An angle sensor reads a small magnet on the end of a motor shaft. This part fixes the magnet to the shaft.

1. Shaft end, the datum: a flat steel face 14 mm in diameter, with a recess 7 mm across and 2 mm deep, then an M5 thread down to 10.5 mm.
2. Magnet: a disc 6 mm in diameter and 2.5 mm thick, magnetised across its diameter.
3. Sensor: its face is 9 mm from the shaft end and wants the magnet 1 mm away, centred on the axis.
4. The part turns inside a 20 mm hole, at up to 6,000 rpm with fast reversals, near 100 °C.
5. It must not bend the magnet's field.

Build rate: 20,000 a year.

The magnet must run true and keep its field, so the holder is turned from brass, which is non-magnetic and cuts fast. Starting from hexagon bar, 11.11 mm across flats, gives spanner flats without milling, and its corners clear the 20 mm hole.

The head is 8 mm long, which puts the magnet's face 1 mm from the sensor. It also keeps the magnet's back 5.5 mm from the steel shaft. The magnet is glued into a pocket 6.05 mm wide and 2.5 mm deep.

A thread alone centres poorly. A 6.97 mm pilot does that job in the 7 mm recess, and the M5 stud only pulls. The pilot is 1.5 mm long in a 2 mm recess, so the head bears on the shaft's face. The pocket is bored while the pilot runs true. Thread locker holds the stud against reversals.

The model, in FreeCAD:

```python
"""Magnet holder. z = 0 bears on the shaft's tail; a pilot centres it, an M5 stud holds it."""

import math

import FreeCAD as App
import Part
from FreeCAD import Vector

SLIP = 0.03
TAIL_PILOT_D = 7
TAIL_PILOT_L = 2
HOLDER_AF, HOLDER_L, HOLDER_STUD = 11.112, 8, 9
SENSOR_MAGNET = (6, 2.5)


def turned(points):
    """Half section of a round body through (diameter, z) points, ready to revolve about z."""
    corners = [Vector(d / 2, 0, z) for d, z in points]
    return Part.Face(Part.makePolygon(corners + corners[:1]))


pilot, pilot_l, pocket = TAIL_PILOT_D - SLIP, TAIL_PILOT_L - 0.5, SENSOR_MAGNET[0] + 0.05

corner_r = HOLDER_AF / 2 / math.cos(math.radians(30))
corners = [Vector(corner_r * math.cos(math.radians(60 * i)), corner_r * math.sin(math.radians(60 * i)), 0) for i in range(6)]
part = Part.Face(Part.makePolygon(corners + corners[:1])).extrude(Vector(0, 0, -HOLDER_L))

stud = turned([(0, HOLDER_STUD), (3.8, HOLDER_STUD), (5, HOLDER_STUD - 0.6), (5, pilot_l + 1.5), (3.8, pilot_l + 1.5), (3.8, pilot_l),
               (pilot - 0.6, pilot_l), (pilot, pilot_l - 0.3), (pilot, 0), (0, 0)]).revolve(Vector(0, 0, 0), Vector(0, 0, 1), 360)
part = part.fuse(stud).removeSplitter()
part = part.cut(Part.makeCylinder(pocket / 2, SENSOR_MAGNET[1], Vector(0, 0, -HOLDER_L)))

result = part
Part.show(result)
```
